Two air cylinders turn a lifter's beam through 90°, each through one of these levers. Positions are from the beam's axis, with the load flat.
- Beam: 50 mm square tube, corner radius 10, up to 0.5 mm over size, and coated. It is threaded through the lever. Two M8 threads in its rear face, 9 mm above and below the axis, are there for fixing.
- Cylinder pin: 72 mm in front of the axis and 125 above it, in a bronze bush 26 mm outside and 20 long.
- The cylinder's fork has a gap of 20.3 mm, is 40 mm wide, and closes 40 mm from the pin. It comes from above throughout, and leans 6° at the upright end.
- Force: up to 3.9 kN.
- Separate cheeks, welded on, widen the seat on the beam.
- 300 a year.

With the load upright, the lever has turned by 90° while the fork still comes from above, so the fork lies across the lever. A straight 44 mm arm from beam to pin would then touch the fork's root. I use an L: the arm stands in front of the beam and rises from the hub's front edge, which leaves about 10 mm.

The plate is 18 mm S355. It runs in the 20.3 mm gap with the longer bush touching the fork, so the paint does not rub. In the upright position 3900 N act 85 mm above the hub, where the arm is 64 mm wide: 332 N m on 12,300 mm³ is 27 MPa.

The hub is 80 mm square round a 50.8 mm opening, which passes an oversize, coated beam. Two 9 mm holes lead the M8 bolts to its rear face. The outline is laser-cut; square, eye and bolt holes are machined once the cheeks are welded on.

The part in build123d (millimetres):

```python
"""Crank. An L, so that the fork clears it with the slab upright"""

from math import cos, radians, sin
from build123d import *

SQUARE, SQUARE_R = 50.8, 9  # what the beam passes through: it is rolled to 0.5, and coated
CRANK_R, CRANK_ANGLE, CRANK_T, EYE_R = 144, 30, 18, 22
HUB_W = 80
HUB_R = 15
CRANK_BUSH_D = 26
CRANK_BOLT_ZS = (-9, 9)  # two M8 across the beam's flat hold the hub against torque either way
CRANK_Y, CRANK_Z = -CRANK_R * sin(radians(CRANK_ANGLE)), CRANK_R * cos(radians(CRANK_ANGLE))
CLEAR = {3: 3.2, 4: 4.5, 5: 5.5, 6: 6.6, 8: 9, 10: 11, 16: 16.25}
STANDING = (Align.CENTER, Align.CENTER, Align.MIN)


def square_to(start, end):
    return Plane(start, z_dir=Vector(end) - Vector(start)), (Vector(end) - Vector(start)).length


def boss(d, start, end, mode=Mode.ADD):
    """A round feature between two points."""
    plane, length = square_to(start, end)
    with Locations(plane):
        Cylinder(d / 2, length, align=STANDING, mode=mode)


def bore(d, start, end):
    boss(d, start, end, Mode.SUBTRACT)


h, front = HUB_W / 2, CRANK_Y - EYE_R
with BuildPart() as part:
    with BuildSketch(Plane.YZ):
        with BuildLine():
            FilletPolyline((front, CRANK_Z), (front, -h / 4), (front + 0.75 * h, -h), (h, -h), (h, h), (-0.75 * h, h), (CRANK_Y + EYE_R, CRANK_Z), radius=HUB_R)
            ThreePointArc((CRANK_Y + EYE_R, CRANK_Z), (CRANK_Y, CRANK_Z + EYE_R), (front, CRANK_Z))
        make_face()
        RectangleRounded(SQUARE, SQUARE, SQUARE_R, mode=Mode.SUBTRACT)
        with Locations((CRANK_Y, CRANK_Z)):
            Circle(CRANK_BUSH_D / 2, mode=Mode.SUBTRACT)
    extrude(amount=CRANK_T / 2, both=True)
    for z in CRANK_BOLT_ZS:
        bore(CLEAR[8], (0, 0, z), (0, HUB_W, z))

result = part.part
```
